- Inside a welding power source, fans pull air through a heat sink. This part stops the air from going round it.
- Datum: the case's floor inside, at mid-width, in the plane of the sink's outlet face.
- Case: 142 wide and 342 high inside, of steel, with 2 mm bend radii in its corners.
- Sink: 80 wide, height 124 to 290. Its air channels lie within ±34 and 133 to 281, with 7,100 mm² open. M4 threads at ±26, heights 128.5 and 285.5.
- About a quarter of the air must bypass the sink to cool the coils.
- A bare copper strap at welding voltage crosses the plane 42 to 47 from the middle, 25 high around height 83. Leads cross opposite it.
- The sink reaches 75 °C.
- Yearly need: 150.

A bare live strap passes through this wall, so sheet metal is out. Phenolic laminate insulates, stands 75 °C and stays stiff at 3 mm. A router cuts the whole piece, with a 2 mm cutter for the window's corners, and there is nothing to bend. A laser would char the edges, and char conducts, which won't do 4 mm from the strap.

It fills the case with 0.5 mm of gap all round, and its corners are cut off to clear the bends. A 68 × 148 mm window leaves the sink's channels open. Four M4 screws hold it to the sink's solid edges.

Two notches, one on each side, let the rest through. Each is 38 mm high and 32.5 mm deep. Together they open 2,470 mm² beside the sink's 7,100, which is about a quarter of the total; the real split of the air has to be measured. One notch gives the strap 6.5 mm above and below and 4 mm beside it, and the other passes the leads. As they are alike, the plate can't be fitted the wrong way round.

CAD program (CadQuery, mm):

```python
"""Baffle. Shuts the case round the heat sink's outlet, so that the fans draw through the fins. Its two notches pass a strap, the leads and the air for the coils"""

import cadquery as cq

CLEAR = {3: 3.4, 4: 4.5, 5: 5.5, 6: 6.6, 8: 9, 10: 11}  # clearance holes
SHEET_T = 2
BEND_R = 2
WELDER = dict(width=146, high=346)
STAGE = dict(sink_z=(124, 290), face=40, wall=6, cover=9)  # the heat sink
BAFFLE = dict(t=3, gap=0.5, screws=52, notch_y=38, notch_z=(66, 104))


def about(size):
    return -size / 2, size / 2


low, high = STAGE["sink_z"]
BAFFLE_SCREWS = [(x, z) for x in about(BAFFLE["screws"]) for z in (low + STAGE["cover"] / 2, high - STAGE["cover"] / 2)]

t, gap, notch_y = BAFFLE["t"], BAFFLE["gap"], BAFFLE["notch_y"]
w, top, c = WELDER["width"] / 2 - SHEET_T - gap, WELDER["high"] - 2 * SHEET_T - gap, BEND_R + gap
start, end = (z - SHEET_T for z in BAFFLE["notch_z"])
half = [(w - c, gap), (w, gap + c), (w, start), (notch_y, start), (notch_y, end), (w, end), (w, top - c), (w - c, top)]

window = (
    cq.Workplane("XY")
    .center(0, (low + high) / 2)
    .rect(2 * (STAGE["face"] - STAGE["wall"]), high - low - 2 * STAGE["cover"])
    .extrude(t)
    .edges("|Z")
    .fillet(1)
)

baffle = (
    cq.Workplane("XY")
    .polyline(half + [(-x, y) for x, y in reversed(half)])
    .close()
    .extrude(t)
    # the inner corners of the notches
    .edges("|Z")
    .edges(cq.selectors.BoxSelector((-notch_y - 1, start - 1, -1), (notch_y + 1, end + 1, t + 1)))
    .fillet(3)
    .cut(window)
    .faces(">Z")
    .workplane(origin=(0, 0, t))
    .pushPoints(BAFFLE_SCREWS)
    .hole(CLEAR[4])
)

result = baffle
```
